A vacuum furnace has four of these current feeds through its floor; they also carry the graphite heaters. Heights count from the floor's upper face.

- Passes up to 3,000 A from a busbar lug to a heater post
- Lug: 30 thick, hole 36.5, upper face at -1,420, held by an M36 x 1.5 lock nut 42 high
- Post: 86 across, foot at +32, socket M42 x 3 and 78 deep; current enters through its foot
- Insulating sleeves: bore 48.1, from +12 to -82. The upper end has a 58 x 4 O-ring in its face; an M48 x 1.5 nut, 24 high, bears on the lower end
- Cooled from within: a water junction screws in from below by M22 x 1.5, and its 13 mm tube reaches up to +65
- Vacuum and radiant heat above, air below
- 120 a year

The current sets the section and the water sets the bore. I turn it from copper ETP bar, 46 mm thick over most of its length, and gun-drill it to 20. That leaves π/4 × (46² - 20²) = 1,348 mm², or 2.2 A/mm² at 3,000 A.

The bore runs up to +84, inside the stud, so water turns round 19 mm above the tube's end and cools the hot joint. It stays closed at the top, so no water joint lies in the vacuum.

A collar of 80 x 20 sits on the sleeve. It covers the O-ring, hangs the electrode, and offers the post a contact ring from 42 to 80. The M42 x 3 stud is 72 long and stops short of the socket's floor. Below, the step from 46 to 36 is the lug's contact face, with a 74 mm stud for lug and nut. The body is 48 only where it runs in the sleeves and takes the nut.

The part in CadQuery (millimetres):

```python
"""Electrode. Water cooled through its bore. It hangs by its collar; M42x3 for the post, M48x1.5 under the base plate, M36x1.5 at the busbar, M22x1.5 for the lance."""

import cadquery as cq

BASE_TOP = 5500
ELECTRODE_D = 48
LANCE_THREAD = 22
LUG_Z = 4080
LUG_STUD = 74
POST_THREAD = (42, 3)

seat, r, pin = LUG_Z - BASE_TOP, ELECTRODE_D / 2, POST_THREAD[0] / 2
foot = seat - LUG_STUD

body = (
    cq.Workplane("XZ")
    .polyline([(10, foot), (18, foot), (18, seat), (r - 1, seat), (r - 1, -115), (r, -115), (r, 12), (40, 12), (40, 32), (pin, 32), (pin, 104),
               (0, 104), (0, 90), (10, 84)])
    .close()
    .revolve(360, (0, 0, 0), (0, 1, 0))
    .faces(">Z").edges().fillet(3)
)
lance = cq.Workplane("XY", origin=(0, 0, foot)).circle(LANCE_THREAD / 2).extrude(22)

result = body.cut(lance)
```
